- Job: turned by a motor, it drives a ball nut along a router axis, 5 mm a turn, left hand.
- Datum: z = 0 at the floating bearing's shoulder, with z positive toward the motor.
- Nut: 3.175 mm balls on a 20.6 mm ball circle, touching at 45°. They climb out over the crest, undersides at radius 10.31. Fixed parts come in to radius 10.25, and a rib of 1.4 radius runs in the track.
- Floating end: 6002 bearing, bore 15, z = 0 to −9, then a 15 mm DIN 471 circlip.
- Fixed end: bearings of bore 15 against a shoulder at z = 427; M15 x 1 lock nut between z = 453 and 467.
- Coupling: 12 h7, z = 467 to 487.
- Loads: 2 kN thrust either way, 1.8 N m, 2,500 rpm.
- Lead error: 0.1 mm at most over 300 mm.
- The shop has no thread rolls or thread grinder.
- Quantity: 3,000 a year.

The track must be hard and true, yet it cannot be ground after a quench. I therefore start from straight shaft steel, already induction hardened 2 mm deep, and turn the ends and chase the groove in that.

The crest is 20 mm in diameter, 0.25 mm clear of the nut's fixed parts. The groove's root is 17.35 mm, 1.3 mm down and still in the hard layer. The 15 mm journals lie 2.5 mm down in the soft core, where the lock nut's thread can be cut.

Flanks of 1.72 mm radius, 0.54 of the ball's diameter, form a gothic arch that bears thrust both ways. Its edges are rounded 0.4 mm for the climbing balls.

The groove runs out through both shoulders. Chamfers of 1.4 mm reach just below its root, so each bearing still meets a full ring, 15 to 17.2 mm. Reliefs 1 mm wide let the wheel grind the journals up to the shoulders, and a centre hole in each end locates the shaft.

The model, in build123d:

```python
"""Screw shaft."""

from math import atan, cos, pi, sqrt
from build123d import *

SCREW_D, LEAD = 20, 5
BALL_D, BALL_CIRCLE = 3.175, 20.6
LEAD_ANGLE = atan(LEAD / (pi * BALL_CIRCLE))
ARCH_R = 1.72  # of a flank, 0.54 ball diameters
AXIAL_PLAY = 0.03  # set at assembly by the balls' size group
ARCH_RISE = (ARCH_R - BALL_D / 2) / sqrt(2)  # a flank's centre, from a loaded ball's
ARCH_SHIFT = ARCH_RISE - AXIAL_PLAY / 4 - BALL_D / sqrt(8) * (1 / cos(LEAD_ANGLE) - 1)
CREST_R = 0.4  # rounds the edges that the balls climb; the flanks bear up to 68 degrees
TRACK_R = BALL_CIRCLE / 2
LENGTH, JOURNAL_D = 500, 15  # h6, for BK15 and BF15 supports
FLOAT_L, BEARING_W = 13, 9  # bearing 6002
RING_D, RING_W = 14.3, 1.2  # circlip DIN 471, 15 x 1
FIXED_L = 40
LOCK_L = 14
LOCK_D = JOURNAL_D - 0.05  # its crests, class 6g: the bearings pass over them
LOCK_RELIEF_D, LOCK_RELIEF_W = 13.6, 1.5
DRIVE_D, DRIVE_L = 12, 20  # coupling seat, h7
CENTRE_D, PILOT_D, PILOT_DEPTH = 4.25, 2, 4  # centre holes DIN 332-A 2 x 4.25
SHOULDER_CHAMFER, END_CHAMFER = 1.4, 0.8
RELIEF_W, RELIEF_DEPTH = 1, 0.2  # at ground shoulders
TRACK_L = LENGTH - FLOAT_L - FIXED_L - DRIVE_L
LOCK_END = TRACK_L + FIXED_L
DRIVE_END = LOCK_END + DRIVE_L
NUT_L = 43
GROOVE_Z = (NUT_L + LEAD) / 2  # where the groove passes angle 0, so that both wipers are alike
NUT_AT = 64  # along the shaft


def coil(section, angle=360):
    """A section in the XZ plane, swept up the helix."""
    path = Edge.make_helix(LEAD, LEAD * angle / 360, TRACK_R, lefthand=True)
    return Solid.sweep(section.face(), path, is_frenet=True)


def groove_section(side):
    """The gothic arch with rounded edges: side 1 in the shaft, mirrored about the ball circle (-1) in the nut."""
    crest = SCREW_D / 2 + 0.01 - TRACK_R
    with BuildSketch() as arch:
        with Locations((ARCH_RISE, ARCH_SHIFT)):
            Circle(ARCH_R)
        with Locations((ARCH_RISE, -ARCH_SHIFT)):
            Circle(ARCH_R, mode=Mode.INTERSECT)
        with Locations((crest, 0)):
            Rectangle(BALL_D, 0.9 * LEAD, align=(Align.MIN, Align.CENTER))
        fillet(arch.vertices().group_by(Axis.X)[1].sort_by(Axis.Y)[1:3], CREST_R)
    return Plane((TRACK_R, 0, 0), x_dir=(side, 0, 0), z_dir=(0, -side, 0)) * arch.sketch


journal, crest, neck = JOURNAL_D / 2, SCREW_D / 2, JOURNAL_D / 2 - RELIEF_DEPTH
grooves = ((RING_D / 2, -BEARING_W - RING_W, RING_W), (neck, -RELIEF_W, RELIEF_W), (neck, TRACK_L, RELIEF_W), (LOCK_RELIEF_D / 2, LOCK_END - LOCK_L, LOCK_RELIEF_W))
with BuildPart() as shaft:
    with BuildSketch(Plane.YZ) as half:
        for d, z0, z1 in ((JOURNAL_D, -FLOAT_L, LOCK_END - LOCK_L), (SCREW_D, 0, TRACK_L), (LOCK_D, LOCK_END - LOCK_L, LOCK_END), (DRIVE_D, LOCK_END, DRIVE_END)):
            with Locations((0, z0)):
                Rectangle(d / 2, z1 - z0, align=Align.MIN)
        chamfer([v for v in half.vertices() if v.X == crest], SHOULDER_CHAMFER)
        chamfer([v for v in half.vertices() if (v.X, v.Y) in ((journal, -FLOAT_L), (LOCK_D / 2, LOCK_END), (DRIVE_D / 2, DRIVE_END))], END_CHAMFER)
        for r, z, w in grooves:
            with Locations((r, z)):
                Rectangle(crest, w, align=Align.MIN, mode=Mode.SUBTRACT)
    revolve(axis=Axis.Z)
    with Locations(Pos(0, 0, DRIVE_END), Location((0, 0, -FLOAT_L), (180, 0, 0))):
        CounterSinkHole(PILOT_D / 2, CENTRE_D / 2, PILOT_DEPTH, counter_sink_angle=60)
    with Locations([(0, 0, (NUT_AT + GROOVE_Z) % LEAD + turn * LEAD) for turn in range(-2, TRACK_L // LEAD + 1)]):
        add(coil(groove_section(1)), mode=Mode.SUBTRACT)  # cut into the hardened bar and polished, not rolled

result = shaft.part
```
